Design the middle housing of an 80 mm servo motor. It joins two end castings whose joint faces lie 91 mm apart, and it holds the stator. Measure from the front joint face and the shaft axis, seen from the rear with x to the right and y up.

- Spigots, 4.5 mm long: 73.97 mm in front, 75.97 mm at the rear.
- At each end, four M4 screws at (35.5, 21.5) and every 90° from there, reaching in up to 11.6 mm.
- Stator: 75.09 mm across, from 20.5 to 80 mm. It enters from the rear and must stay tight at 100 °C under 7.17 N m. A 3 mm dowel, 9.5 mm to the right of the top centre line at 77.5 mm, keys it.
- M6 mounting screws with 10 mm heads pass outside, at 45° on a 90 mm circle.
- On top: two M2.5 screws, 10.5 mm either side of centre at 84 mm, and an 11 x 7.5 mm cable window at 83.5 mm.

It must carry heat to the flange. We need 20,000 a year.

The section is the same all along, so I extrude it in 6063-T6, saw it 1 mm over length and face both ends to 91 mm, square to the bore. The die also forms eight 3.3 mm ports; four are tapped M4 at both ends, 13.5 mm deep. An M4 thread keeps 1.5 mm of wall to the rear bore and 2.5 mm to the outside.

The outline is 80 mm square with corners cut back 14 mm. Their 7 mm inside radius clears a 10 mm screw head by 0.3 mm.

The bore steps down from the rear: 76, 75 and 74 mm. The stator passes the first, grips in the second and stops on the 0.5 mm shoulder of the third. Its 0.09 mm of interference loses about 0.066 mm by 100 °C, so it stays tight. All three steps are cut in one chucking to keep both spigots in line with the stator. The dowel hole is 2.98 mm, to hold the pin in the warmed body.

The model, in build123d:

```python
"""Body. Its front joint face is at z = 0, z runs to the rear and y points up.

The Z_ constants count from the motor's mounting face, 9 mm ahead of the joint face; Z_BODY takes that off.
"""

import math
from build123d import *

FRAME = 80
HALF = FRAME / 2
FLANGE_T = 9
BODY_L = 91
Z_BODY = FLANGE_T
TAP_DRILL = {2.5: 2.05, 3: 2.5, 4: 3.3, 6: 5.0}
RECESS, RECESS_R, EDGE_R = 14, 7, 1.5
PORT_NEAR, PORT_FAR = 21.5, 35.5                # two screw ports beside each recess
PORT_THREAD = 13.5                              # M4 depth
FRONT_BORE, STATOR_D, REAR_BORE = 74, 75, 76
INNER_SPIGOT_L = 4.5
BLOCK_SCREW_X = 10.5
Z_POWER_BLOCK = 93
LEAD_SLOT, LEAD_HOLE, LEAD_HOLE_Y = 11, 7.5, 0.5    # the window passes the power cores and their earth lug
Z_POWER_HOLE = Z_POWER_BLOCK - LEAD_HOLE_Y
ROOF_HOLES = 6
Z_STACK = 29.5
PIN_D = 3
PIN_X = 9.5
Z_PIN = 86.5
PIN_HOLE = PIN_D - 0.02                         # still tight in the hot body


def polar(r, angle):
    return r * math.cos(math.radians(angle)), r * math.sin(math.radians(angle))


def turned(point, angle):
    c, s = polar(1, angle)
    return point[0] * c - point[1] * s, point[0] * s + point[1] * c


SCREW_PORTS = [turned((PORT_FAR, PORT_NEAR), 90 * k) for k in range(4)]
SPARE_PORTS = [turned((PORT_NEAR, PORT_FAR), 90 * k) for k in range(4)]


def section(points):
    """Half of a round piece's section, from (radius, z) points; a third number rounds that corner."""
    with BuildSketch(Plane.XZ, mode=Mode.PRIVATE) as half:
        with BuildLine():
            Polyline(*(p[:2] for p in points), close=True)
        make_face()
        for r, z, corner in (p for p in points if len(p) == 3):
            fillet(half.vertices().sort_by_distance((r, z, 0))[0], corner)
    return half.sketch


def bore(points):
    """The room inside a bore's profile."""
    (r0, z0), (r1, z1) = points[0], points[-1]
    way = math.copysign(1, z1 - z0)
    return section([(0, z0 - way), (r0, z0 - way), *points, (r1, z1 + way), (0, z1 + way)])


def frame_outline():
    with BuildSketch(mode=Mode.PRIVATE) as outline:
        Rectangle(FRAME, FRAME)
        with GridLocations(FRAME, FRAME, 2, 2):
            RectangleRounded(2 * RECESS, 2 * RECESS, RECESS_R, mode=Mode.SUBTRACT)
        fillet([v for v in outline.vertices() if max(abs(v.X), abs(v.Y)) > HALF - 0.1], EDGE_R)
    return outline.sketch


BODY_BORE = [(REAR_BORE / 2 + 0.35, BODY_L), (REAR_BORE / 2, BODY_L - 0.7), (REAR_BORE / 2, BODY_L - INNER_SPIGOT_L - 0.2), (STATOR_D / 2, BODY_L - INNER_SPIGOT_L - 1.2),
             (STATOR_D / 2, Z_STACK - Z_BODY), (FRONT_BORE / 2, Z_STACK - Z_BODY), (FRONT_BORE / 2, 0.7), (FRONT_BORE / 2 + 0.35, 0)]


def roof(height, z):
    """A plane on top of the motor, with y toward the flange."""
    return Plane((0, height, z), x_dir=(1, 0, 0), z_dir=(0, 1, 0))


with BuildPart() as body:
    with BuildSketch():
        add(frame_outline())
        with Locations(SCREW_PORTS + SPARE_PORTS):
            Circle(TAP_DRILL[4] / 2, mode=Mode.SUBTRACT)
    extrude(amount=BODY_L)
    revolve(bore(BODY_BORE), Axis.Z, mode=Mode.SUBTRACT)
    with Locations([(x, y, z) for x, y in SCREW_PORTS for z in (0, BODY_L)]):
        Hole(2, PORT_THREAD)
    with BuildSketch(roof(HALF, Z_POWER_HOLE - Z_BODY)):
        SlotOverall(LEAD_SLOT, LEAD_HOLE)
    extrude(amount=-ROOF_HOLES, mode=Mode.SUBTRACT)
    with Locations(roof(HALF, Z_POWER_BLOCK - Z_BODY)):
        with GridLocations(2 * BLOCK_SCREW_X, 0, 2, 1):
            Hole(2.5 / 2, ROOF_HOLES)
    with Locations(roof(HALF, Z_PIN - Z_BODY)):
        with Locations((PIN_X, 0)):
            Hole(PIN_HOLE / 2, ROOF_HOLES)

result = body.part
```
